A rope comes straight down out of a bridge behind the calf and must be guided rearward by a small pulley. This piece holds the pulley under the bridge.

Origin: the rope's axis at the bridge's flat underside; y to the rear, z up.
- The bridge is 20 mm deep, from y −10 to +10, and 16 mm high. An M8 threaded stem, bored for the rope, stands 10 mm out of its underside. It belongs to the conduit's socket, which sits on the bridge's top; the stem passes through the bridge in a plain 8.2 mm hole, and the socket has two flats for a 10 mm spanner.
- The pulley is 22 mm in diameter and 9.5 mm wide over its bushes. Its 4 mm axle lies across, at y 9, z −23.
- A rope guard hangs on the axle's ends. Inside it is 16.4 mm wide, and its front wall starts at y −3.2. It needs something to lean on.
- The rope presses the pulley rearward with up to 260 N.
- The piece must not turn about the stem.
- Twenty a year; worn on the leg.

The stem is already there, so the fork hangs on it: its roof is 10 mm thick and tapped M8, using all the thread that stands out. One screw alone would let it swivel. A lip therefore rises 6 mm behind the bridge and bears on its back face. With the lip the fork can't be spun onto the stem, as it would strike the bridge: the fork is held up in its place, and the socket is screwed down into it from above, with medium thread locker.

The slot is 10 mm wide, which gives the pulley 0.25 mm each side, and it leaves 2 mm between pulley and roof. Two 3 mm cheeks make the fork 16 mm wide, so the guard slips over them. Their front edge steps back to y −3, where the guard leans.

At 260 N the load is light, so 6061 is enough and keeps the mass down. Milling takes the profile and axle holes from one flank, which keeps both axle holes in line; the slot follows from below, the seat and thread from above.

CAD program (FreeCAD, mm):

```python
"""Pulley fork. Hangs under the bridge on the socket's thread; its lip bears on the bridge's back and keeps it from turning."""

import math
import FreeCAD as App
import Part
from FreeCAD import Vector

BRIDGE_IN = 88
BRIDGE_OUT = 108
PULLEY_Y = 9
PULLEY_Z = -23
PULLEY_FORK_W, PULLEY_SLOT, PULLEY_FORK_ROOF, PULLEY_FORK_FRONT, PULLEY_FORK_LIP = 16, 10, 10, -3, 6
PULLEY_AXLE_D = 4


def polar(r, degrees, centre=(0, 0)):
    return (centre[0] + r * math.cos(math.radians(degrees)), centre[1] + r * math.sin(math.radians(degrees)))


def tangent_heading(a, b):
    """Heading of the line that leaves circle a and meets circle b. A circle is (x, y, r); a negative r is passed clockwise."""
    return math.degrees(math.atan2(b[1] - a[1], b[0] - a[0]) + math.asin((a[2] - b[2]) / math.dist(a[:2], b[:2])))


def belt(*circles):
    """The face inside a belt laid anticlockwise round circles; r = 0 is a sharp corner."""
    nexts = circles[1:] + circles[:1]
    headings = [tangent_heading(a, b) for a, b in zip(circles, nexts)]
    edges = []
    for k, (a, b) in enumerate(zip(circles, nexts)):
        before, after = headings[k - 1], headings[k]
        if a[2]:
            turn = (after - before) % 360 if a[2] > 0 else -((before - after) % 360)
            edges.append(Part.Arc(*(Vector(0, *polar(a[2], before + turn * f - 90, a)) for f in (0, 0.5, 1))).toShape())
        edges.append(Part.LineSegment(Vector(0, *polar(a[2], after - 90, a)), Vector(0, *polar(b[2], after - 90, b))).toShape())
    return Part.Face(Part.Wire(edges))


def pulley_fork_side():
    half, back, low = (BRIDGE_OUT - BRIDGE_IN) / 2, PULLEY_Y + 7, PULLEY_Z - 8
    return belt((back, PULLEY_FORK_LIP, 0), (half, PULLEY_FORK_LIP, 0), (half, 0, 0), (-half, 0, 0), (-half, 1 - PULLEY_FORK_ROOF, 0), (PULLEY_FORK_FRONT - 5, PULLEY_Z + 5, -5),
                (PULLEY_FORK_FRONT + 3, low + 3, 3), (back - 7, low + 7, 7))


side = pulley_fork_side().translated(Vector(-PULLEY_FORK_W / 2, 0, 0))
part = side.extrude(Vector(PULLEY_FORK_W, 0, 0))
part = part.cut(Part.makeBox(PULLEY_SLOT, 50, 30, Vector(-PULLEY_SLOT / 2, -25, -PULLEY_FORK_ROOF - 30)))
part = part.cut(Part.makeCylinder(8 / 2, PULLEY_FORK_ROOF + 2, Vector(0, 0, -PULLEY_FORK_ROOF - 1)))
part = part.cut(Part.makeCylinder(PULLEY_AXLE_D / 2, PULLEY_FORK_W + 2, Vector(-PULLEY_FORK_W / 2 - 1, PULLEY_Y, PULLEY_Z), Vector(1, 0, 0)))

result = part
Part.show(result)
```
